On a warehouse robot, each swinging suspension arm turns on a fixed 35 mm stub axle and must be kept from sliding off its end. The arm's plain bush ends in a 47 mm flange, which stops 0.3 mm short of the axle's end face; that face has a central M10 thread for a cap screw with a 16 mm head. A laden wheel skidding sideways pushes the arm outward with 3 kN, indoors and dry, and 600 retainers are needed a year.

The retainer has to clamp on the axle's end, not on the bush, or the arm would not swing. A flat disc does that: the axle stands 0.3 mm proud of the bush flange, and that becomes the end float.

The disc is 50 mm across, so it covers the whole 47 mm flange. Its 11 mm hole clears the M10 screw. At 4 mm thick, the 3 kN acting at about 20.5 mm radius against the screw head's 8 mm gives 3000/π × 12.5 = 11.9 Nm across a diameter. Over (50 − 11) × 4²/6 = 104 mm³ that is 115 MPa, about half the yield of S235. It is laser cut from sheet, tumbled to take off the burr, and zinc plated.

The part in CadQuery (millimetres):

```python
"""End washer."""

import cadquery as cq

END_WASHER_D = 50
END_WASHER_T = 4
CLEAR = {3: 3.4, 4: 4.5, 5: 5.5, 6: 6.6, 8: 9, 10: 11}

result = (
    cq.Workplane("XY")
    .circle(END_WASHER_D / 2)
    .circle(CLEAR[10] / 2)
    .extrude(END_WASHER_T)
)
```
